A pool cleaner's gearbox has an input shaft of 6 mm hexagon bar, turning at 90 rpm. This part takes the slow timing drive off it, and also passes a bevel gear's thrust to the front bearing.

Zero is the rear face of that ball bearing, which is 10 mm in the bore, 6 wide, with an inner ring 14 across and an outer ring that is open to 18.4 at its face. The first timing wheel lies from 1 to 4 and can float 0.4 back: 28 teeth, module 1, 20°, profile shift −0.3, on a pin 21 mm from the shaft. It must turn at half our speed. More wheels, 29.2 mm across, run on the same pin from 9 to 20. The bevel gear's flat end, 9.3 across, stands at 24.0 and pushes toward the bearing with up to 62 N when the track jams in reverse: 31 N from each of the two gears that then mesh with it.

Timing torque is small. Under water, no grease. 200,000 a year.

Half speed against 28 teeth means 14. So few would be undercut at 20°, so the pinion has a shift of +0.3. That also matches the wheel's −0.3 and keeps the centres at 21 mm. The teeth are 4.3 mm wide and cover the wheel, but for its last 0.1 mm when it floats right back. At so small a torque that does no harm.

On one side a journal 6 mm long presses into the bearing, and the shoulder of the toothed part rests on its inner ring. The teeth, 16.4 across, stay 1 mm inside the outer ring's opening. On the other a sleeve runs back to 23.9, 0.1 mm short of the bevel gear, and carries its thrust. At its thinnest it has 25 mm² of section, so 62 N gives about 2.5 MPa, which is little for acetal.

The sleeve is 10 mm across at most. The later wheels come within 6.4 mm of the axis, which leaves 1.4.

The hexagon bore, 6.05 across, slides on the bar; inside the sleeve it opens to a round bore that clears the corners. All this moulds in one piece, in acetal, which runs well in water.

CAD program (FreeCAD, mm):

```python
"""Input pinion. Its sleeve carries the bevel gear's thrust to the front bearing."""

import math
import FreeCAD as App
import Part
from FreeCAD import Vector

HEX_BORE = 6.05
DRIVE_BEARING = (10, 22, 6)
PRESS = 0.03  # on the radius of a journal
JOURNAL_R = DRIVE_BEARING[0] / 2 + PRESS
MITRE_SEAT = 14
TIMING_MODULE = 1
TIMING_PINION = 14
TIMING_SHIFT = 0.3
STACK_X = -43
TIMING_W = 3


def tan(degrees):
    return math.tan(math.radians(degrees))


def polar(r, degrees, z=0):
    return Vector(r * math.cos(math.radians(degrees)), r * math.sin(math.radians(degrees)), z)


def hexagon(across, z):
    points = [polar(across / math.sqrt(3), 60 * k, z) for k in range(6)]
    return Part.makePolygon(points + points[:1])


PRESSURE = math.radians(20)
BACKLASH = 0.08  # modules, off each tooth


def gear_outline(module, teeth, shift, z):
    """Involute teeth, the first on +x."""
    pitch = module * teeth / 2
    base, tip, root = pitch * math.cos(PRESSURE), pitch + module * (0.9 + shift), pitch - module * (1.25 - shift)

    def involute(r):
        return math.sqrt(max((r / base) ** 2 - 1, 0)) - math.acos(min(base / r, 1))

    def half(r):
        return math.degrees((math.pi / 2 + 2 * shift * math.tan(PRESSURE) - BACKLASH) / teeth + involute(pitch) - involute(r))

    middle = base + (tip - base) * 0.45
    foot = half(base) + 0.8
    step = 360 / teeth
    edges = []
    for k in range(teeth):
        a = step * k
        root_1, root_2 = polar(root, a - foot, z), polar(root, a + foot, z)
        base_1, base_2 = polar(base, a - half(base), z), polar(base, a + half(base), z)
        middle_1, middle_2 = polar(middle, a - half(middle), z), polar(middle, a + half(middle), z)
        tip_1, tip_2 = polar(tip, a - half(tip), z), polar(tip, a + half(tip), z)
        next_root = polar(root, step * ((k + 1) % teeth) - foot, z)
        edges += [
            Part.LineSegment(root_1, base_1).toShape(),
            Part.Arc(base_1, middle_1, tip_1).toShape(),
            Part.LineSegment(tip_1, tip_2).toShape(),
            Part.Arc(tip_2, middle_2, base_2).toShape(),
            Part.LineSegment(base_2, root_2).toShape(),
            Part.LineSegment(root_2, next_root).toShape(),
        ]
    return Part.Wire(edges)


def teeth(module, count, shift, start, end):
    """Feature: a spur gear's face."""
    return Part.Face(gear_outline(module, count, shift, start)).extrude(Vector(0, 0, end - start))


def hex_bore(start, end, across=HEX_BORE):
    """Feature: the bore for a hexagon, with a lead-in at its start."""
    bore = Part.Face(hexagon(across, start)).extrude(Vector(0, 0, end - start))
    wide, depth = across + 0.6, 0.5
    lead_in = Part.makeLoft([hexagon(wide, start), hexagon(wide - 2 * depth * tan(35), start + depth)], True, True)
    return bore, lead_in


def journal(start, end):
    """Feature: the seat of a drive bearing, chamfered at its end."""
    r, lead = JOURNAL_R, 0.4
    seat = Part.makeCylinder(r, start - end - lead, Vector(0, 0, end + lead))
    return seat.fuse(Part.makeCone(r - lead, r, lead, Vector(0, 0, end)))


MITRE_END = MITRE_SEAT + DRIVE_BEARING[2]

face, sleeve = TIMING_W + 1.3, -MITRE_END - 0.1 - (STACK_X - 1)

tube = Part.makeCone(5, 4.72, sleeve - face, Vector(0, 0, face))
tube = tube.cut(Part.makeCone(3.5, 3.78, sleeve - face, Vector(0, 0, face)))

pinion = teeth(TIMING_MODULE, TIMING_PINION, TIMING_SHIFT, 0, face)
pinion = pinion.fuse(journal(0, -DRIVE_BEARING[2])).removeSplitter()
pinion = pinion.fuse(tube).removeSplitter()
for tool in hex_bore(-DRIVE_BEARING[2], face):
    pinion = pinion.cut(tool)

result = pinion.removeSplitter()
Part.show(result)
```
